We need the floor, front and rear of a rover's dust-tight electronics box; two a year. Datum: front outer face x = 0, centre plane y = 0, underside z = 0.

Side plates close the box at y = ±121. A frame sits on top at z = 89. The rear outer face is at x = 320.

- Two driver boards: centres (93, ±70), M3 holes 131 × 55 apart, undersides at z = 8. Each sheds about 6 W downwards through soft pads.
- Computer: M3 at x = 27 and 85, y = ±24.5. Chain driver: M3 at x = 125 and 151, y = ±27. Both sit at z = 8.
- Power units: M4 at x = 180, y = ±26, ±40 and ±92.
- Battery, 72 × 190 mm and 1.9 kg, enters from below at x = 249. Its hatch takes M4 at x = 203 and 295, y = ±36 and ±108.
- Front: camera hole 22.3 at z = 60.
- Rear, z = 53: cut-outs 84 × 44 at y = 55 and 38 × 20 at y = -50.

Three walls in one piece leave only the side and top edges to join. I cut the tray by laser from 2 mm 5052-H32 and fold it twice into a U, 320 mm long, 242 wide and 89 high. The inside bend radius is 2 mm. The ends stay open because the side plates close them, so there are no corner folds to fit.

Aluminium welds to those plates and spreads the boards' heat.

A 2 mm floor is too thin for good screw threads. It therefore has 16 holes of 4.2 mm for pressed-in M3 standoffs and 14 of 5.4 mm for pressed-in M4 nuts. Nobody has to hold loose nuts for these screws.

The battery opening is 74 × 198 mm, which leaves the pack 1 mm a side across its width and 4 mm at each end. The camera and panel openings are cut in the same flat blank, so two rovers a year need no punch tools.

The part in CadQuery (millimetres):

```python
"""Tray. Its front outer face lies at x = 25, so every x is the brief's plus 25; the solid's y and z are the brief's.

The heights in BOX_Z, FRONT_CAMERA_Z, LOGGER_AT and BREAKER_AT are the brief's plus 125.
"""

import cadquery as cq

NEAR, FAR = -1, 1
SIDES = {NEAR: "near", FAR: "far"}

BOX_X = (25, 345)
BOX_Z = (125, 220)
BOX_U = 121
TRAY_T = 2
RIM_T = 6
BOARD_L = 140
BOARD_W = 64
BOARD_AT = (118, 70)
BOARD_HOLE_IN = 4.5
BOARD_HOLES = [(a * (BOARD_L / 2 - BOARD_HOLE_IN), b * (BOARD_W / 2 - BOARD_HOLE_IN)) for a in SIDES for b in SIDES]
FRONT_CAMERA_Z = 185
FRONT_CAMERA_HOLE = 22.3
STANDOFF_D = 4.2
CLINCH_D = 5.4
COMPUTER_AT, COMPUTER_HOLES = (91, 0), [(x, y) for x in (-39, 19) for y in (-24.5, 24.5)]
BRIDGE_AT, BRIDGE_HOLES = (163, 0), [(x, y) for x in (-13, 13) for y in (-27, 27)]
CONTACTOR_AT, CONVERTER_AT, FUSES_AT, FOOT_HOLES = (205, 0), (205, 66), (205, -66), [(0, -26), (0, 26)]
BATTERY = (72, 190, 72)
BATTERY_X = 274
HATCH_LAND = 18
HATCH_OPEN = (BATTERY[0] / 2 + 1, BATTERY[1] / 2 + 4)
HATCH_SCREWS = [(BATTERY_X + way * (HATCH_OPEN[0] + HATCH_LAND / 2), k * (HATCH_OPEN[1] + HATCH_LAND / 2) / 3) for way in SIDES for k in (-3, -1, 1, 3)]
LOGGER_AT = (55, 178)
LOGGER_CUT = (84, 44)
BREAKER_AT = (-50, 178)
BREAKER_CUT = (38, 20)
BOARD_STANDOFFS = [(BOARD_AT[0] + x, side * BOARD_AT[1] + y) for side in SIDES for x, y in BOARD_HOLES]
MODULE_STANDOFFS = [(at[0] + x, at[1] + y) for at, bores in ((COMPUTER_AT, COMPUTER_HOLES), (BRIDGE_AT, BRIDGE_HOLES)) for x, y in bores]
STANDOFFS = BOARD_STANDOFFS + MODULE_STANDOFFS
FOOT_NUTS = [(at[0] + x, at[1] + y) for at in (CONTACTOR_AT, CONVERTER_AT, FUSES_AT) for x, y in FOOT_HOLES]
CLINCH_NUTS = FOOT_NUTS + HATCH_SCREWS


def trough(inset, radius):
    """A block as wide as the tray, inset from its outer faces, with its two lower long edges rounded."""
    return (
        cq.Workplane("XY", origin=((BOX_X[0] + BOX_X[1]) / 2, 0, inset))
        .box(BOX_X[1] - BOX_X[0] - 2 * inset, 2 * BOX_U, TRAY_H - inset, centered=(True, True, False))
        .edges("|Y and <Z")
        .fillet(radius)
    )


def holes(points, d):
    """Round holes through the tray's floor."""
    return cq.Workplane("XY").pushPoints(points).circle(d / 2).extrude(TRAY_T)


TRAY_H = BOX_Z[1] - RIM_T - BOX_Z[0]
REAR_CUTS = [(LOGGER_AT, LOGGER_CUT), (BREAKER_AT, BREAKER_CUT)]

hatch = (
    cq.Workplane("XY")
    .center(BATTERY_X, 0)
    .rect(2 * HATCH_OPEN[0], 2 * HATCH_OPEN[1])
    .extrude(TRAY_T)
    .edges("|Z")
    .fillet(3)
)
front_camera = (
    cq.Workplane("YZ", origin=(BOX_X[0], 0, FRONT_CAMERA_Z - BOX_Z[0]))
    .circle(FRONT_CAMERA_HOLE / 2)
    .extrude(TRAY_T)
)

tray = (
    trough(0, 2 * TRAY_T)
    .cut(trough(TRAY_T, TRAY_T))
    .cut(holes(STANDOFFS, STANDOFF_D))
    .cut(holes(CLINCH_NUTS, CLINCH_D))
    .cut(hatch)
)
for (y, z), size in REAR_CUTS:
    tray = tray.cut(cq.Workplane("XY").box(4 * TRAY_T, *size).translate((BOX_X[1], y, z - BOX_Z[0])))
tray = tray.cut(front_camera)

result = tray
```
